An oven's inner side wall must feed hot gas into two stacked baking chambers and carry their supports. Heights are from the ground, depths from the oven's front, widths from its centre. The outer casing's side is at 295 mm, its back at 764 mm depth and its roof at 964 mm height. In front stands a jamb whose rear face is 98 mm deep, with rivets at 287 mm width and heights of 320, 610 and 900 mm. Supports are welded to the chamber side, at 270 mm width, in bands at heights of 317 to 337, 456 to 476 and 722 to 742 mm; together they bring up to 470 N. Decks lie at 444 and 710 mm, and a flame baffle at 305 mm with its rim down to 285. Burners sit at 215 mm. Gas must also reach the space under the lower deck. Make 600 a year for about 400 °C.

The gap to the casing can serve as the gas duct, so the lining is a shallow channel: a face at 270 mm width with 25 mm flanges front and back. That leaves a 24 mm duct behind the 1 mm sheet. It is 430 stainless, which stands the heat unpainted, laser-cut, folded and passivated.

The lower edge is at 260 mm, 25 mm below the baffle's rim, so gas passes under it into the duct. Five rows of ten 16 mm holes let it out again: one row at 350 mm, under the lower deck, and two in each chamber, at 520 and 570 and at 800 and 850 mm. All rows miss the supports' weld bands.

Each flange has three 4.2 mm holes, for rivets into the jamb in front and plug welds to the casing behind. The 470 N spread over six points is under 80 N each.

The part in CadQuery (millimetres):

```python
"""Side lining. x from the oven's centre, z up from the ground, y from the lining's mid-depth, 431 mm behind the oven's front."""

import cadquery as cq

SKIN = 1
OPEN = 270
JAMB_BACK = 98
CASING_X = 295
CASING_BACK = 765
ROOF = 965
LINING_LOW = 260
CASING_MID = (JAMB_BACK + CASING_BACK - SKIN) / 2
HOLE_D, HOLE_PITCH, HOLE_COUNT = 16, 56, 10
HOLE_ROWS = (350, 520, 570, 800, 850)
RIVET_HOLE = 4.2
LINING_RIVET_X, LINING_RIVETS = 287, (320, 610, 900)

y = CASING_MID - JAMB_BACK
bend_x, bend_y = OPEN + 2 * SKIN, y - 2 * SKIN  # centres of the bends

# folded sheet, inside radii SKIN
lining = (
    cq.Workplane("XY", origin=(0, 0, LINING_LOW))
    .moveTo(CASING_X, y)
    .lineTo(bend_x, y)
    .tangentArcPoint((OPEN, bend_y), relative=False)
    .lineTo(OPEN, -bend_y)
    .tangentArcPoint((bend_x, -y), relative=False)
    .lineTo(CASING_X, -y)
    .lineTo(CASING_X, -y + SKIN)
    .lineTo(bend_x, -y + SKIN)
    .tangentArcPoint((OPEN + SKIN, -bend_y), relative=False)
    .lineTo(OPEN + SKIN, bend_y)
    .tangentArcPoint((bend_x, y - SKIN), relative=False)
    .lineTo(CASING_X, y - SKIN)
    .close()
    .extrude(ROOF - SKIN - LINING_LOW)
)

hole_spots = [
    ((k - (HOLE_COUNT - 1) / 2) * HOLE_PITCH, z)
    for z in HOLE_ROWS
    for k in range(HOLE_COUNT)
]
vents = (
    cq.Workplane("YZ", origin=(OPEN - SKIN, 0, 0))
    .pushPoints(hole_spots)
    .circle(HOLE_D / 2)
    .extrude(3 * SKIN)
)

# rivets at the front, plug welds at the back
rivet_holes = (
    cq.Workplane("XZ")
    .pushPoints([(LINING_RIVET_X, z) for z in LINING_RIVETS])
    .circle(RIVET_HOLE / 2)
    .extrude(y + SKIN, both=True)
)

result = lining.cut(vents).cut(rivet_holes)
```
